A lift-out cover in a cabinet's front needs a ledge behind it to rest on and be held by magnets. The ledge joins the back of a fixed polypropylene panel with a central cut-out of 468 x 256 mm; the cover, 466 x 254 mm, lies in that cut-out with its back level with the panel's, and carries four magnets 12 mm across at 223 mm either side of the middle and 80 mm above and below it, each to be met by a barbed magnet sleeve 12 mm across and 6 mm long that pulls with 8 N. Two finger cups on the cover's back reach 202 mm sideways and 89 mm up from the middle and must pass through, as must a trap cup 98 mm across, and 150 sets are built a year.

The cover needs a stop all round, and the magnets need a seat that cannot shift. One flat ring does both. I mill it from 8 mm polypropylene, because the panel in front is polypropylene and the two can then be welded.

Outside it measures 506 x 294 mm, which laps the panel by 19 mm on every side for the weld. The opening is 426 x 214 mm, so the cover rests on a 20 mm ledge. It also clears the finger cups by 11 mm at the sides and 18 mm at the top, and lets the 98 mm trap cup out.

The four magnet holes are 12 mm across and 6 mm deep, so the sleeves press in flush and their barbs bite. The 2 mm left under each hole stops the magnet from being pushed through. At 223 mm from the middle a hole keeps 4 mm of plastic to the opening's edge. Four pairs hold with 4 x 8 = 32 N, which two hands overcome easily.

The model, in build123d:

```python
"""Cover frame."""

from build123d import *

Z = Vector(0, 0, 1)
CUT = Mode.SUBTRACT


def facing(at, out, across=None):
    """The place of a piece whose z points along out, and whose x along across."""
    return Location(Plane(at, x_dir=across, z_dir=out))


PANEL_T = 8
COVER_W = 466
COVER_H = 254
COVER_LAP = 20
MAGNET_D = 12
MAGNET_T = 6
MAGNETS = [(x, y) for x in (-223, 223) for y in (-80, 80)]


def boss(d, places, along, length, mode=Mode.ADD):
    with Locations(*[facing(at, along) for at in places]):
        Cylinder(d / 2, length, align=(Align.CENTER, Align.CENTER, Align.MIN), mode=mode)


def drill(d, places, along, depth):
    boss(d, places, along, depth, CUT)


def pads(windows, radius, plane=Plane.XY, grow=0):
    """Rounded rectangles of (x, y, width, height)."""
    with BuildSketch(plane) as sketch:
        for x, y, wide, high in windows:
            with Locations((x, y)):
                RectangleRounded(wide + 2 * grow, high + 2 * grow, radius + grow)
    return sketch.sketch


with BuildPart() as frame:
    extrude(pads([(0, 0, COVER_W + 2 * COVER_LAP, COVER_H + 2 * COVER_LAP)], 6), -PANEL_T)
    extrude(pads([(0, 0, COVER_W - 2 * COVER_LAP, COVER_H - 2 * COVER_LAP)], 6), -PANEL_T, mode=CUT)
    drill(MAGNET_D, MAGNETS, -Z, MAGNET_T)

result = frame.part
```
